A robot's whole arm stands on this part, which joins the waist reducer's output to the shoulder's foot. Seen from the waist axis with x forward, the output below has a Ø40 rim, M4 threads at 30° steps on Ø31 and two 4 mm dowels at y = ±15.5, while the flat foot above covers that middle and needs M6 threads at x = -24 and 20, y = ±51, and 5 mm dowels at x = -10, y = ±51. The harness comes up through a rubber sleeve made for a 25 mm hole at (-57, 0), a Ø12 stop pin hangs down at (-33.2, -33.2), and the covers leave Ø148; the arm tilts it with up to 138 N m in an emergency stop and turns it with 33 N m at peak, and 800 are needed a year.

A plain steel disc can take all of these joints, so I turn one from a sawn C45 blank, Ø146 and 9 mm thick, and make every hole in one set-up. Steel also gives the stop pin a firm press fit; a blow on it must not widen the hole.

The thickness adds up from the middle. The recess that centres the disc on the output is 1.5 mm deep. Six M4 heads are sunk 4.2 mm, because the foot lies over them, and 3.3 mm stays under the heads. The 138 N m tilt loads the worst screw with 4 x 138/(6 x 0.031) = 2,970 N, so the screws must be drawn tighter than that.

The M6 threads run through the full 9 mm. The foot's dowels are pressed into the disc. The holes for the output's dowels are reamed 0.02 mm over size, which takes up the scatter in their spacing; friction carries the torque. The disc is blackened.

CAD program (CadQuery, mm):

```python
"""Turntable."""

import math
import cadquery as cq

TIGHT = 0.02
EDGE = 0.4  # lead-in of bores, pilots and shaft ends
SLIP = 0.02  # a pair of dowels is pressed into one piece; the other's holes are reamed so much over size, for the scatter of their distance
CLEAR = {2: 2.4, 2.5: 2.9, 3: 3.4, 4: 4.5, 5: 5.5, 6: 6.6, 8: 9}
HEAD = {2: 3.8, 2.5: 4.5, 3: 5.5, 4: 7, 5: 8.5, 6: 10}  # ISO 4762
STOP_TURN = 45
BUFFER_R = 47
BUFFER_PIN = (12, 22)
TABLE_D, TABLE_T = 146, 9  # turntable
GUIDE_AT = -57
GUIDE_D = 25
FRAME_SCREWS = [(x, y) for x in (-24, 20) for y in (-51, 51)]
FRAME_DOWELS = [(-10, -51), (-10, 51)]
HUB = (40, 31, 4, 4)  # outside, bolt circle, thread, dowel
RECESS = 1.5
BORE_D = 16
REAM_EDGE = 0.3  # lead-in of reamed holes
TABLE_SUNK = 4.2


def turntable():
    """Joins the J1 hub to the shoulder frame"""
    hub_d, hub_pcd, hub_screw, hub_dowel = HUB
    dowel_d = hub_dowel + SLIP
    frame_dowel_d = 5 - TIGHT
    buffer_d = BUFFER_PIN[0] - TIGHT
    turn = math.radians(STOP_TURN)
    buffer_at = (-BUFFER_R * math.cos(turn), -BUFFER_R * math.sin(turn))

    disc = (
        cq.Workplane("XY")
        .circle(TABLE_D / 2)
        .circle(BORE_D / 2)
        .extrude(TABLE_T)
        .cut(cq.Workplane("XY").circle(hub_d / 2).extrude(RECESS))
        .faces("<Z or >Z")
        .edges()
        .chamfer(EDGE)
        # the bore's edge in the recess
        .edges(cq.selectors.RadiusNthSelector(0))
        .edges("<Z")
        .chamfer(EDGE)
    )

    return (
        disc.faces(">Z")
        .workplane(origin=(0, 0, 0))
        # hub screws
        .polarArray(hub_pcd / 2, 0, 360, 6)
        .cboreHole(CLEAR[hub_screw], HEAD[hub_screw] + 0.5, TABLE_SUNK)
        # hub dowels
        .pushPoints([(0, hub_pcd / 2), (0, -hub_pcd / 2)])
        .cskHole(dowel_d, dowel_d + 2 * REAM_EDGE, 90)
        # frame screws
        .pushPoints(FRAME_SCREWS)
        .hole(6)
        # frame dowels
        .pushPoints(FRAME_DOWELS)
        .cskHole(frame_dowel_d, frame_dowel_d + 2 * REAM_EDGE, 90)
        # grommet hole
        .pushPoints([(GUIDE_AT, 0)])
        .cskHole(GUIDE_D, GUIDE_D + 2 * EDGE, 90)
        # buffer pin
        .pushPoints([buffer_at])
        .cskHole(buffer_d, buffer_d + 2 * REAM_EDGE, 90)
    )


result = turntable()
```
